This part ties the two rods of an air cylinder together and carries the customer's 0.5 kg tool. The datum is the point midway between the rod axes.

The rods stand 12.5 mm to either side. Each is 8 mm in diameter, with an end thread M4 and spanner flats over its last 6.5 mm. The part must set their pitch. The M4 screws are tightened to 2.5 N m and must not stand out of the tool face.

The tool uses M4 threads 45 mm apart in the front face, level with the rods, and 40 mm apart in the top and bottom. On the return stroke the back lands on an 8.6 mm pad centred 5 mm below the datum, with a peak of 670 N.

A machine plate lies 10.5 mm below the datum, and the rods may sag 0.3 mm. Keep within the body's outline, 54 x 21 mm. Build 9,000 yearly.

A flat block does this job, so I saw it from 20 mm wide free-cutting steel bar and mill it to 53 x 20 x 8 mm. The 20 mm height leaves 0.5 mm over the machine plate, against 0.3 mm of sag.

Two 8 mm seats, 2.3 mm deep and bored in one set-up, fix the pitch. They leave 4.2 mm of each rod's flats outside for the spanner. From the front, 4.2 mm counterbores sink the screw heads. That leaves a 1.5 mm web between head and rod end, and the three depths add up to the thickness of 8 mm.

Even if the landing blow came wholly from the tool's outer threads, it would bend the plate by 670 x 45 / 4 = 7,540 N mm on 213 mm³, or 35 MPa. Steel also suits the short M4 threads, 6 mm deep in the edges, which see repeated tool changes. The plate is blackened against rust.

The part in build123d (millimetres):

```python
"""End plate. The tool face is z = PLATE_T; the slotted back lies on z = 0."""

import math
from build123d import *

M4 = 4
M4_CORE = 3.3
M4_CLEAR = 4.5
TAP_LEAD = 1.2  # drilled hole beyond a thread
DRILL_POINT = 140
SINK = 0.2  # countersink at the mouth of a hole
EDGE = 0.3  # lead-in and edge chamfer
ROD_PITCH = 25
PLATE_W, PLATE_H, PLATE_T = 53, 20, 8
PLATE_SLOT_W, PLATE_SLOT_DEPTH = 6.2, 1  # from each end to its rod
ROD_SEAT_DEPTH = 2.3  # two seats of 8 H7, bored in one set-up, give the rods their pitch
PLATE_CBORE, PLATE_CBORE_DEPTH = 8, 4.2  # for ISO 4762 M4 screws
FACE_HOLE_SPAN = 45  # M4, for the tool
EDGE_HOLE_SPAN, EDGE_THREAD = 40, 6  # M4, for the tool
ROD_D = 8
LOW = (Align.CENTER, Align.CENTER, Align.MIN)


def point_length(d):
    return d / 2 / math.tan(math.radians(DRILL_POINT / 2))


def half_section(*points):
    """Half of a round piece's section, from (radius, z) corners."""
    with BuildSketch(Plane.XZ) as section:
        Polygon(*points, align=None)
    return section.sketch


def tapped_hole(d, core, thread, drilled=None):
    """A tapped hole, down from z = 0: blind, or drilled on to the axis of another hole."""
    deep = drilled or thread + TAP_LEAD
    with BuildPart() as hole:
        revolve(half_section((0, 0), (d / 2 + SINK, 0), (d / 2, -SINK), (d / 2, -thread), (core / 2, -thread), (core / 2, -deep),
                             (0, -deep - (0 if drilled else point_length(core)))), Axis.Z)
    return hole.part


edge_hole = tapped_hole(M4, M4_CORE, EDGE_THREAD)
with BuildPart() as plate:
    Box(PLATE_W, PLATE_H, PLATE_T, align=LOW)
    levels = plate.edges().group_by(Axis.Z)
    chamfer(levels[0] + levels[-1], EDGE)
    with Locations(Rot(180, 0, 0)):
        with GridLocations(ROD_PITCH, 0, 2, 1):
            CounterSinkHole(ROD_D / 2, ROD_D / 2 + EDGE, ROD_SEAT_DEPTH, 90)
    with PolarLocations(ROD_PITCH / 2, 2):
        Box(PLATE_W / 2, PLATE_SLOT_W, PLATE_SLOT_DEPTH, align=(Align.MIN, Align.CENTER, Align.MIN), mode=Mode.SUBTRACT)
    with Locations((0, 0, PLATE_T)):
        with GridLocations(ROD_PITCH, 0, 2, 1):
            CounterBoreHole(M4_CLEAR / 2, PLATE_CBORE / 2, PLATE_CBORE_DEPTH)
        with GridLocations(FACE_HOLE_SPAN, 0, 2, 1):
            CounterSinkHole(M4 / 2, M4 / 2 + SINK, counter_sink_angle=90)
    with Locations(*[Location((0, s * PLATE_H / 2, PLATE_T / 2), (-s * 90, 0, 0)) for s in (-1, 1)]):
        with GridLocations(EDGE_HOLE_SPAN, 0, 2, 1):
            add(edge_hole, mode=Mode.SUBTRACT)

result = plate.part
```
